- Keeps spray and wash water out where an arm leaves the body of a spraying quadcopter.
- The canopy has an arched opening that stands on the floor plate: 64 mm wide at the plate, 48.5 mm high, sides leaning in by 3°, upper corners of 22 mm radius. Its wall is 2 mm thick and leans inward by 2°.
- Through it passes an oval arm, 54 x 34 mm, its centre 25 mm above the plate.
- The arm goes in first. The canopy comes down from above later, and is lifted off at each service.
- A flange on the arm, on the body's side, limits how far in the seal can sit. Over the arch's height the wall lies between 1 and 5 mm outside that flange.
- The floor plate ends 1.6 mm outside the same flange. A foam strip, 2 mm wide and level with the plate's top, is glued round its edge.
- The arm moves slightly under thrust.
- 12,000 pieces a year.

The gap round the arm is uneven, about 3.7 mm at the sides and 6.5 mm on top, and the canopy must slide over the seal many times. Soft closed-cell EPDM sponge fills that and soaks up no water. A flat piece does the job, so it is die-cut from sheet.

The outline follows the arch but stands 1.8 mm proud at the sides, on top and at the foot. The hole is 53 x 33 mm, so the foam is stretched on the arm and needs no glue. Squeezed between arm and canopy, it gives up about a quarter of its height on top and over a third at the sides. The foot is flat. Its inner 1.6 mm rest on the plate and the next 2 mm on the foam strip round the plate's edge; the outer 2.4 mm overhang.

Until it is fitted, the foot reaches 1.8 mm below the plate's top. So 10.3 mm of foam fill the gap of 8 mm under the arm, and give up 22%. A foot cut level with the plate would leave 8.5 mm of foam there, a squeeze of only 6%, and die-cut sponge can vary by that half millimetre. The foot is tucked up onto the plate as the arm goes in.

The foam is 6 mm thick. The leaning wall moves nearly 2 mm inward over the arch's height, and this thickness still covers both of its faces by about 1 mm.

The model, in CadQuery:

```python
"""Root seal."""

import math
import cadquery as cq


def tan(angle):
    return math.tan(math.radians(angle))


SHUT_DRAFT = 3
ARM_Z = 486
PLATE_GAP = 50
FLOOR_Z = ARM_Z - PLATE_GAP / 2
ARCH_W, ARCH_H, ARCH_R = 64, 48.5, 22  # from the bottom plate
ROOT_W, ROOT_H = 54, 34
ROOT_SEAL_T, ARCH_SQUEEZE, STRETCH = 6, 1.8, 0.5  # STRETCH: of the foam on the arm, all round


def arch(grow=0, below=0):
    """The opening round an arm, standing on y = 0."""
    top = ARCH_H + grow
    foot_x = ARCH_W / 2 + grow + below * tan(SHUT_DRAFT)
    top_x = foot_x - (top + below) * tan(SHUT_DRAFT)
    return (
        cq.Sketch()
        .polygon([(-foot_x, -below), (foot_x, -below), (top_x, top), (-top_x, top), (-foot_x, -below)])
        .vertices(">Y")
        .fillet(ARCH_R + grow)
        .reset()
    )


root = (
    cq.Workplane("XY")
    .center(0, ARM_Z - FLOOR_Z)
    .ellipse(ROOT_W / 2 - STRETCH, ROOT_H / 2 - STRETCH)
    .extrude(ROOT_SEAL_T)
)

result = (
    cq.Workplane("XY")
    .placeSketch(arch(ARCH_SQUEEZE, below=ARCH_SQUEEZE))  # the plate squeezes the foot
    .extrude(ROOT_SEAL_T)
    .cut(root)
)
```
